- Links a sliding guide rod to a flat centring lever, so that two gripper jaws move in step.
- Datum: a flat on the rod's underside, 1.0 mm below its axis; distances downward unless stated.
- Rod: 2.98 dia., with an M1.6 thread from the flat right through to its top, 2.49 above the flat.
- Lever: fork slot 3.00 wide, lying between 3.15 and 4.15. It turns and slides a little on the pin.
- A cover's floor lies at 4.30.
- Side load: 6 N at the lever if one jaw is blocked.
- It is fitted and removed from below with a hand key; medium threadlocker keeps it tight.
- 400 a year; greased at the lever.

A pin pressed into the rod could not be taken out for service, so this one screws in. The stud is 2.4 mm long, so it reaches through nearly the whole rod. Under it a shoulder seats on the flat and sets the pin square.

The journal is 2.97 mm in diameter for a running fit in the 3 mm fork. It ends at 4.15, level with the lever's lower face and 0.15 mm off the cover.

An undercut of 1.2 mm lets the thread run out before the shoulder. If it alone took the side load, the stud would be held only where its thread begins, 0.9 mm above the flat, and 6 N at 4.55 mm would give 27 / 0.17 = 160 MPa, which 303 carries.

Stud, shoulder and journal are turned in one chucking, so they run true. A 1.5 mm hexagon socket is drilled and broached in the lower end. It is 1.6 mm deep, and the drilled hole goes on to 2.2 to take the chips.

The part in CadQuery (millimetres):

```python
"""Drive pin. Its origin is on the shoulder that is screwed down on the drive rod's flat."""

import math
import cadquery as cq

PLAY = 0.03  # running fits, off the shaft
LEAD = 0.3  # lead-in of bores and spigots
M16 = 1.6
M16_KEY = 1.5
BODY_BOTTOM = -6.5
DRIVE_Z = -2.5
ROD_END = 0.2
FLAT_AT = 1
DRIVE_PIN_D, STUD_L, STUD_RELIEF_D, STUD_RELIEF_W = 3, 2.4, 1.2, 0.9
KEY_DEPTH, KEY_DRILL_DEPTH = 1.6, 2.2  # the drive pin's socket
ROCKER_T = 1
ROCKER_GAP = 0.15
ROCKER_Z = BODY_BOTTOM - ROCKER_GAP - ROCKER_T
DRIVE_PIN_L = DRIVE_Z - FLAT_AT - ROCKER_Z


def drill_point(d, angle=140):
    return d / 2 / math.tan(math.radians(angle / 2))


r = (DRIVE_PIN_D - PLAY) / 2
pin = (
    cq.Workplane("XZ")
    .polyline([
        (M16_KEY / 2, -DRIVE_PIN_L), (r - LEAD, -DRIVE_PIN_L), (r, LEAD - DRIVE_PIN_L), (r, 0), (STUD_RELIEF_D / 2, 0), (STUD_RELIEF_D / 2, STUD_RELIEF_W),
        (M16 / 2, STUD_RELIEF_W), (M16 / 2, STUD_L - ROD_END), (M16 / 2 - ROD_END, STUD_L), (0, STUD_L),
        (0, KEY_DRILL_DEPTH + drill_point(M16_KEY) - DRIVE_PIN_L), (M16_KEY / 2, KEY_DRILL_DEPTH - DRIVE_PIN_L),
    ])
    .close()
    .revolve(360, (0, 0), (0, 1))
)
key = (
    cq.Workplane("XY", origin=(0, 0, -DRIVE_PIN_L))
    .polygon(6, M16_KEY / math.cos(math.pi / 6))
    .extrude(KEY_DEPTH)
)

result = pin.cut(key)
```
